Front half of the case of a clip-on drone camera.
- Datum: middle of the seam between the halves; the camera looks along -y, z up, mm.
- Rear half: meets it at y = 0, outline 24.8 x 20 with 2.4 corners. Two 1.4 x 4 tapping screws at x = ±7.4, z = 5.2 come from the rear out of seats at y = -4.5. Four small locating ribs reach 1.5 past the seam along the walls.
- Lens module: barrel 6 across and 5.6 long, its front at y = -19.3, glass 4.8; behind it an 8 x 8 x 4 holder that must stay square.
- Video board: 21.6 wide, 0.8 thick, top at z = -5.1, front edge at y = -12.9. It must not shift sideways when the lead is plugged in.
- Lead's plug: 5.6 across, through the -x side at y = 0, z = -2.7.
- Hard landings; as light as possible. 100,000 a year.

The lens stands more than 6 mm ahead of the board, so a box deep enough for both would be mostly air. I make a box 14 mm deep to clear the board, and carry the lens in a cone 6.3 mm longer, from 14.4 mm across at its foot to 8.4 at its tip.

It is moulded in ABS with 1 mm walls, which is light, stiff and takes the glue that holds the module. All features draw along y, so two mould halves are enough.

The cone's tip has a 6.2 mm seat for the barrel and a 5.4 mm opening, a little wider than the glass. Two ribs on each side of the holder keep the sensor square. A single rib at the middle of each side, 1.1 mm high and 0.15 to 0.19 mm off, would let the holder roll 10° before it touches. So I set two such ribs a side, at z = ±2 and 0.1 mm off the holder's front edge, which hold the roll to about 2°.

Short grooves take the board's edges. Their floors leave 0.06 to 0.1 mm a side along the board's straight edges, so as drawn the board can shift by 0.12 mm before it passes the push of the plug on to the case. It must not shift, so once the module is seated, a drop of the same glue must fix each edge of the board in its groove. Two 3.2 mm bosses with 1.1 mm pilots meet the screw seats, and half of a 6.1 mm hole at the seam clears the plug.

The model, in CadQuery:

```python
"""Camera front."""

from math import radians, tan
import cadquery as cq

SIDES = (1, -1)
WALL = 1
RIB = 1
DRAFT = 1
RIB_DRAFT = 0.75
PLAY = 0.2  # between moulded pieces that move on each other
SCREW_D = 1.4
PILOT_D = 1.1
BOSS_D = 3.2
PCB_T = 0.8
CAMERA_W, CAMERA_H, CAMERA_R, CAMERA_EDGE_R = 24.8, 20, 2.4, 1.3
CAMERA_FRONT = 14
CONE_FOOT_D = 14.4
CONE_TIP_D = 8.4
CONE_L = 6.3
LENS_HOLE = 5.4
KEY_W, KEY_L, KEY_H = 2.4, 4.6, 0.7
CAMERA_SCREWS = [(side * 7.4, 5.2) for side in SIDES]
CAMERA_BOSS_Y = -4.5
LENS_D = 6
HOLDER_W = 8
HOLDER_RIB_Z = 2  # the holder's ribs stand this far above and below the lens's axis
VIDEO_W = 21.6
VIDEO_TOP = -5.1
VIDEO_PLAY, VIDEO_GROOVE_L = 0.04, 5.5  # at each side at the grooves' roots, so that the case takes the jack's push
JACK_Z = -2.7
JACK_PLUG_D = 5.6


def slope(degrees):
    return tan(radians(degrees))


def camera_box(length, wall=0):
    """One half of the camera's case, drafted from the seam along -y."""
    outline = (
        cq.Sketch()
        .rect(CAMERA_W - 2 * wall, CAMERA_H - 2 * wall)
        .vertices()
        .fillet(CAMERA_R - wall)
    )
    return (
        cq.Workplane("XZ")
        .placeSketch(outline)
        .extrude(length - wall, taper=DRAFT)
        .faces("<Y")
        .edges()
        .fillet(CAMERA_EDGE_R - wall)
    )


def boss(diameter, height):
    """A round post on y = 0 with this diameter at its free end."""
    root, tip = diameter / 2 + height * slope(RIB_DRAFT), diameter / 2
    return cq.Workplane(obj=cq.Solid.makeCone(root, tip, height, dir=cq.Vector(0, 1, 0)))


def pilot(depth):
    """The hole for a tapping screw, from y = 0 along -y, with its lead-in."""
    inward = cq.Vector(0, -1, 0)
    hole = cq.Solid.makeCone(
        PILOT_D / 2 + 2 * slope(RIB_DRAFT), PILOT_D / 2 - (depth - 2) * slope(RIB_DRAFT), depth, dir=inward
    )
    lead_in = cq.Solid.makeCone(SCREW_D / 2 + 0.05, PILOT_D / 2, 0.3, dir=inward)
    return cq.Workplane(obj=hole).union(cq.Workplane(obj=lead_in))


LENS_FRONT = WALL - CAMERA_FRONT - CONE_L
JACK_FACE = -VIDEO_W / 2 - 0.5


def lens_cone(wall=0):
    face, tip = -CAMERA_FRONT, -CAMERA_FRONT - CONE_L

    def radius(y):
        return (CONE_FOOT_D + (CONE_TIP_D - CONE_FOOT_D) * (face - y) / CONE_L) / 2 - 1.1 * wall

    if wall:  # with the seat of the lens barrel
        seat, front = LENS_D / 2 + 0.1 + WALL - wall, tip + wall
        points = [
            (0, front),
            (seat, front),
            (seat, front + 2),
            (radius(front + 3), front + 3),
            (radius(face + 1.5), face + 1.5),
            (0, face + 1.5),
        ]
    else:
        points = [(0, tip), (radius(tip), tip), (radius(face + 0.3), face + 0.3), (0, face + 0.3)]
    cone = cq.Workplane("XY").polyline(points).close().revolve(360, (0, 0, 0), (0, 1, 0))
    return cone if wall else cone.faces("<Y").edges().fillet(1.2)


def board_rails(root, tip):
    """Two grooves for the edges of the video board, from an end wall at y = root to y = tip"""
    middle = VIDEO_TOP - PCB_T / 2
    rails = (
        cq.Workplane("ZX", origin=(0, root, middle))
        .rarray(1 + RIB, VIDEO_W + 0.2, 2, 2)
        .rect(RIB + 0.12, 1.8)
        .extrude(tip - root, taper=RIB_DRAFT)
    )
    floors = (  # their floors locate it sideways
        cq.Workplane("ZX", origin=(0, root, middle))
        .rarray(1, VIDEO_W + 2 * VIDEO_PLAY + 1, 1, 2)
        .rect(2, 1)
        .extrude(tip - root - 0.6, taper=RIB_DRAFT)
    )
    return rails.union(floors)


def holder_ribs():
    """One on each side of the sensor's holder, 0.1 off its front edge; two such pairs hold its roll to about 2 degrees"""
    x, start, root = HOLDER_W / 2 + 0.05, LENS_FRONT + 2.2, WALL / 2 - CAMERA_FRONT  # the draft adds 0.05 by the holder's front edge
    drafted = (
        cq.Workplane("ZX", origin=(0, start, 0))
        .rect(RIB + 0.15, 2 * CONE_FOOT_D)
        .extrude(CONE_L + 1, taper=RIB_DRAFT)
    )
    return (
        cq.Workplane("XY", origin=(0, 0, -RIB))
        .polyline([
            (x, start),
            (x + 0.6, start),
            (CONE_FOOT_D / 2 - 0.4, root),
            (CONE_FOOT_D / 2 - 0.5, root + 2.5),
            (x + 0.09, root + 2.5),
        ])
        .close()
        .extrude(2 * RIB)
        .mirror("YZ", union=True)
        .intersect(drafted)
    )


def jack_hole():
    return (
        cq.Workplane("YZ", origin=(JACK_FACE + 0.5, 0, JACK_Z))
        .circle(JACK_PLUG_D / 2 + PLAY + 0.05)
        .extrude(-3)
    )


def make_camera_front():
    root = WALL / 2 - CAMERA_FRONT
    case = (
        camera_box(CAMERA_FRONT)
        .union(lens_cone())
        .edges()
        .filter(lambda edge: edge.geomType() == "CIRCLE" and abs(edge.radius() - CONE_FOOT_D / 2) < 0.01)
        .fillet(2)
    )
    key = (  # low ridge on the roof, ahead of the catch post on the rear half; it locks nothing
        cq.Workplane("XY", origin=(0, 0, CAMERA_H / 2 - 0.3))
        .moveTo(-KEY_W / 2, 0)
        .lineTo(-KEY_W / 2, KEY_W / 2 - KEY_L)
        .threePointArc((0, -KEY_L), (KEY_W / 2, KEY_W / 2 - KEY_L))
        .lineTo(KEY_W / 2, 0)
        .close()
        .extrude(KEY_H + 0.3)
    )
    lens_hole = cq.Workplane("XZ", origin=(0, LENS_FRONT, 0)).circle(LENS_HOLE / 2).extrude(2 * WALL)
    case = (
        case.union(key)
        .cut(camera_box(CAMERA_FRONT, WALL))
        .cut(lens_cone(WALL))
        .cut(lens_hole)
        .faces("<Y")
        .edges(cq.selectors.RadiusNthSelector(0))
        .chamfer(0.25)
    )
    # Ribs beside the sensor's holder, rails of the board, screw bosses
    for side in SIDES:
        case = case.union(holder_ribs().translate((0, 0, side * HOLDER_RIB_Z)))
    case = case.union(board_rails(root, root + VIDEO_GROOVE_L))
    for x, z in CAMERA_SCREWS:
        case = case.union(boss(BOSS_D, CAMERA_BOSS_Y - root).translate((x, root, z)))
    for x, z in CAMERA_SCREWS:
        case = case.cut(pilot(CAMERA_BOSS_Y - root - WALL).translate((x, CAMERA_BOSS_Y, z)))
    return case.cut(jack_hole())


result = make_camera_front()
```
